- Holds the fixed end of a cable chain inside a sheet-metal cabinet, while the chain's other end rides up and down 500 mm with a lift.
- Datum: the rear face of the chain's end bracket is y = 0, its top z = 0, its middle x = 0 (mm). That bracket is 120 wide, with M5 threads 14 deep at x ±45, z -25.
- The cabinet's wall is 2 mm sheet with its inner face at y = 183. It has 5.5 mm holes at x ±45, z -25, and its screws are driven from outside.
- The chain's middle line is at y = -30. Allow 50 N downward there for chain, cables and jerks.
- Cables come in over the top and must not chafe.
- Dry indoor air, 300 a year.

Two upright faces 183 mm apart need joining, and the load between them is small. A strip of 3 mm DC01, laser-cut and folded to an inverted U, gives both faces and the bridge in one piece with two bends.

It is 120 mm wide, like the chain. The 50 N acts 213 mm from the wall, which gives 10.7 N m. Over a section of 120 x 3 mm that is 59 MPa at the fold, low enough to do without ribs or side flanges. The folds are rounded to 6 mm on the outside, but the wall closes the rear end, so cables that cross the top come on over the bridge's long sides at x ±60. Left bare, these would be square laser-cut edges, and cables would chafe on them. So a push-on rubber edge trim for 3 mm sheet covers both sides, 171 mm long each, from fold to fold. In the folds, where the trim ends, the edges are filed round.

Each leg is 40 mm deep, with its holes 25 mm below the top. The chain's leg has plain 5.5 mm holes. The wall's leg has 6.4 mm holes for self-clinching M5 nuts, because the screws come from outside and nobody can hold a loose nut behind the sheet.

The part in FreeCAD (millimetres):

```python
"""Chain anchor. ."""

import FreeCAD as App
import Part
from FreeCAD import Vector

CLEAR = {2: 2.4, 2.5: 2.9, 3: 3.4, 4: 4.5, 5: 5.5, 6: 6.6, 8: 9, 10: 11, 12: 13.5}  # ISO 273, medium
CLINCH = {4: (5.4, 7.9, 2), 5: (6.4, 8.7, 2), 6: (8.7, 11, 4)}
SHEET = 2
CAB_REAR = 650
CHAIN_W = 120
CHAIN_H = 50
CHAIN_R = 125
CHAIN_Y = 185
CHAIN_FIXED_Z = 850
BRACKET_T = 3
ANCHOR_SCREW_X = (-45, 45)
ANCHOR_SCREW_Z = CHAIN_FIXED_Z - 25
Y = Vector(0, 1, 0)


def bends(shape, z):
    """The edges across the bracket's width at height z."""
    return [e for e in shape.Edges
            if abs(e.CenterOfMass.x) < 1e-4 and abs(e.CenterOfMass.z - z) < 1e-4]


CHAIN_FIXED_Y = CHAIN_Y + 2 * CHAIN_R
ANCHOR_Y = CHAIN_FIXED_Y + CHAIN_H / 2 + 5

span, screw_z = CAB_REAR - SHEET - ANCHOR_Y, ANCHOR_SCREW_Z - CHAIN_FIXED_Z
anchor = Part.makeBox(CHAIN_W, span, 40, Vector(-CHAIN_W / 2, 0, -40))  # rubber trim goes on the bridge's long edges
anchor = anchor.cut(Part.makeBox(CHAIN_W, span - 2 * BRACKET_T, 40 - BRACKET_T,
                                 Vector(-CHAIN_W / 2, BRACKET_T, -40)))
anchor = anchor.makeFillet(2 * BRACKET_T, bends(anchor, 0))
anchor = anchor.makeFillet(BRACKET_T, bends(anchor, -BRACKET_T))

for y, d in ((0, CLEAR[5]), (span - BRACKET_T, CLINCH[5][0])):
    for x in ANCHOR_SCREW_X:
        anchor = anchor.cut(Part.makeCylinder(d / 2, BRACKET_T, Vector(x, y, screw_z), Y))

result = anchor
Part.show(result)
```
